Two removable front panels of 1.5 mm mild steel meet edge to edge with a 0.4 mm gap, and their faces have to stay in line there. The piece wanted belongs permanently to the lower panel, on its inside, and guides the upper one as it is put on. Take the middle of the gap as datum: the lower panel ends 0.2 below it and the upper one begins 0.2 above. Both inside faces lie in one plane. Neighbouring brackets and posts leave a width of 55 mm behind the joint. The panels are pressed on by hand and wiped with damp cloths, and the lower one is powder coated complete. Each machine has two such places, which makes 240 a year.

Both inside faces share a plane, so a flat plate fixed behind one panel backs the other as well. No bend or step is needed, and the piece is a laser-cut blank.

It is 40 mm wide and 20 high. Twelve of those go below the datum, which leaves 11.8 mm on the lower panel for spot welds. The other 8 stand up behind the upper panel and stop its edge from being pushed in. The 40 mm of width keeps the plate square on its welds and fits between the neighbours.

Mild steel DC01, 1.5 mm thick like the panel, gives an even spot weld, and the two are coated together afterwards. The corners have a 4 mm radius, so the upper panel's edge doesn't catch on them. The radius doesn't blunt the laser-cut edges, which could still scratch a hand behind the joint: all of them must be broken 0.2 to 0.3 mm by brushing before the plate is welded on and coated.

CAD program (build123d, mm):

```python
"""Fascia tongue. Spot welded inside the lower fascia; the upper one laps over it."""

from build123d import *

SHEET = 1.5
TONGUE_W = 40
TONGUE_H = 20
TONGUE_LAP = 12


def span(u, v, r=0, mode=Mode.ADD):
    """A rectangle between pairs of coordinates, with corners of radius r."""
    with Locations((sum(u) / 2, sum(v) / 2)):
        sizes = abs(u[1] - u[0]), abs(v[1] - v[0])
        RectangleRounded(*sizes, r, mode=mode) if r else Rectangle(*sizes, mode=mode)


def both(a):
    return (-a, a)


with BuildPart() as tongue:
    with BuildSketch(Plane.YZ):
        span(both(TONGUE_W / 2), (-TONGUE_LAP, TONGUE_H - TONGUE_LAP), 4)
    extrude(amount=SHEET)

result = tongue.part
```
